Two of these end a gas flowmeter that bolts into a DN50 PN16 line. Measure from the gasket face. The line's flange is 165 mm outside, with four 18 mm holes on 125 mm, the first at 45°, for M16 bolts with 30 mm washers. Behind comes a 57 x 3 mm tube of 304, its outside true to 0.5%, joined for good and gas-tight. It ends 11.5 mm from the face at the outlet and 14.2 mm at the inlet, where a disc 57 mm across and 2.66 mm thick also rests at 10 mm. One design must serve both ends, with the tube's 51 mm bore running on.

Dry gas at -30 to 200 °C is inside, hosed-down plant outside. In the cold 24 bar test, gas creeping under the gasket out to 100 mm parts the joint with 2.4 x 7,854 = 18.8 kN. We need 6,000 a year.

The joint must hold 24 bar without seeping, so I use a forging in 304: it has no casting pores and welds to the 304 tube. It is turned, then drilled.

The disc is 20 mm thick, 18 mm of it at the bolt holes. Even if the whole 18.8 kN pulled at the socket's edge, 33.8 mm inside the bolts, pressure would stress the ring to 18,800 x 33.8 / 2π / (35.8 x 18² / 6) = 52 MPa, about a quarter of yield.

The socket is 57.4 mm, because a tube 0.5% oversize measures 57.3 mm. Its floor at 10 mm carries the inlet's disc and leaves 1.5 mm before the tube at either end, so the weld can shrink. A 3 mm hub narrows to a 1.3 mm lip, which draws less heat from the weld than the thick disc would.

The raised face is 99 mm across and 2 mm high, with three gasket grooves 0.2 mm deep.

CAD program (build123d, mm):

```python
"""Flange."""

from math import cos, radians, sin
from build123d import *

FLANGE_D, FLANGE_T, FLANGE_EDGE = 165, 20, 1
RAISED_D, RAISED_H = 99, 2
BOLT_CIRCLE, BOLT_HOLE, BOLTS = 125, 18, 4
GASKET_RINGS, GASKET_RING_DEPTH, GASKET_RING_R = (68, 78, 88), 0.2, 1.2
BORE_EDGE = 0.3
HUB_D, HUB_H = 60, 3
SOCKET_FLOOR, SOCKET_PLAY = 10, 0.4  # for tube to ISO 1127 class D4
TUBE_D, BORE = 57, 51


def polar(radius, angle):
    return radius * cos(radians(angle)), radius * sin(radians(angle))


def circle_of(radius, count, first=0):
    return [polar(radius, first + 360 * k / count) for k in range(count)]


BOLT_PLACES = circle_of(BOLT_CIRCLE / 2, BOLTS, 45)


def section(*points, rounded=None):
    """Half a section about z, from (radius, height) corners; rounded maps a corner to its radius."""
    with BuildSketch(Plane.XZ, mode=Mode.PRIVATE) as half:
        with BuildLine():
            Polyline(*points, close=True)
        make_face()
        for corner, radius in (rounded or {}).items():
            fillet(half.vertices().sort_by_distance((*corner, 0))[0], radius)
    return half.sketch.face()


rim, socket = FLANGE_D / 2, (TUBE_D + SOCKET_PLAY) / 2
with BuildPart() as flange:
    revolve(section((BORE / 2 + BORE_EDGE, 0), (RAISED_D / 2, 0), (RAISED_D / 2 + RAISED_H, RAISED_H), (rim - FLANGE_EDGE, RAISED_H),
                    (rim, RAISED_H + FLANGE_EDGE), (rim, FLANGE_T - FLANGE_EDGE), (rim - FLANGE_EDGE, FLANGE_T),
                    (HUB_D / 2 + HUB_H, FLANGE_T), (HUB_D / 2, FLANGE_T + HUB_H), (socket, FLANGE_T + HUB_H),
                    (socket, SOCKET_FLOOR), (BORE / 2, SOCKET_FLOOR), (BORE / 2, BORE_EDGE)), Axis.Z)
    with Locations((0, 0, GASKET_RING_DEPTH - GASKET_RING_R)):
        for d in GASKET_RINGS:
            Torus(d / 2, GASKET_RING_R, mode=Mode.SUBTRACT)
    with Locations(BOLT_PLACES):
        Hole(BOLT_HOLE / 2)

result = flange.part
```
